Two thin sheet covers form the sides of a pedestal, and their lower rear edges give when somebody leans on them. Stop that with one piece between them; 50 a year.

There is a level steel bracket to build on, 96 mm wide. Its top face is the datum, with two M4 threads 30 mm either side of the middle. The covers' insides stand 100.7 mm from the middle at that height and 100.4 mm at 25 mm above it. A column stands 29 mm in front of the line of threads, and a cable gland 25 mm behind it.

Take 150 N of push on either cover. The covers go on after your piece and come off for service, so don't fix it to them. Their position can vary by half a millimetre from cart to cart.

The piece only has to stand behind both covers, so it is a flat strip with its ends bent up: 3 mm S235, laser-cut and folded, then powder coated.

It measures 199.2 mm over the coated ends: 199 mm of steel, and 0.1 mm of powder coat on each end. That leaves 0.8 mm a side at the top, or 0.3 to 1.3 mm as the covers vary, so a cover gives about 1.3 mm at most before it is backed. A closer fit doesn't work: at 200.6 mm each upright stands about 0.1 mm inside its cover, and where a cover sits half a millimetre further in, the upright is in its way by 0.4 mm, and the powder coat makes it worse.

The uprights are 25 mm high and 35 mm wide. A push of 150 N at the top bends one with at most 150 × 25 = 3.8 N·m. The section modulus is 35 × 3² / 6 = 52 mm³, so the stress is about 71 MPa, well under yield. The 35 mm width also fits between column and gland.

Two 5.5 mm holes take the M4 screws. They leave 0.75 mm of play all round. The covers aren't on yet when the brace is tightened, so centre it on the bracket, with the same overhang on both sides.

The model, in OpenSCAD:

```openscad
// Flank brace. It lies across the back bracket, and its ends stand inside the flanks.

$fn = 96;

CLEAR_5 = 5.5;  // clearance hole of an M5 screw
PANEL_T = 2;
FRAME_T = 3;
PEDESTAL_TOP = 1620;
CHIN_Z = 1083;
PEDESTAL_R = [104, 97.5];  // at the chin and at the top
BRACE_W = 35;
BRACE_LIP = 25;
BRACE_SCREW_X = 30;
BRACE_GAP = 0.8;  // from each coated end to its cover, whose place varies by 0.5
COAT_T = 0.1;  // powder coat
BRACKET_Z = 1185;  // the lower bracket
eps = 0.01;

function pedestal_r(z) =
    PEDESTAL_R[0] + (PEDESTAL_R[1] - PEDESTAL_R[0]) * (z - CHIN_Z) / (PEDESTAL_TOP - CHIN_Z);

half = round(10 * (pedestal_r(BRACKET_Z + FRAME_T + BRACE_LIP) - PANEL_T - BRACE_GAP - COAT_T)) / 10;  // of the bare steel

// A rectangle from -x to x, with its two top corners rounded.
module outline(x, bottom, top, r) {
    hull() {
        translate([-x, bottom])
            square([2 * x, top - r - bottom]);
        for (side = [-1, 1])
            translate([side * (x - r), top - r])
                circle(r);
    }
}

// A sheet with both edges folded down, its top on z = 0.
module channel(width, lip, length, t, r) {
    x = width / 2;
    rotate([90, 0, 0])
        linear_extrude(length, center = true)
            difference() {
                outline(x, -lip, 0, r + t);
                outline(x - t, -lip - eps, -t, r);
            }
}

difference() {
    rotate([0, 180, 0])
        channel(2 * half, BRACE_LIP, BRACE_W, FRAME_T, FRAME_T);
    for (x = [-BRACE_SCREW_X, BRACE_SCREW_X])
        translate([x, 0, -eps])
            cylinder(h = FRAME_T + 2 * eps, d = CLEAR_5);
}
```
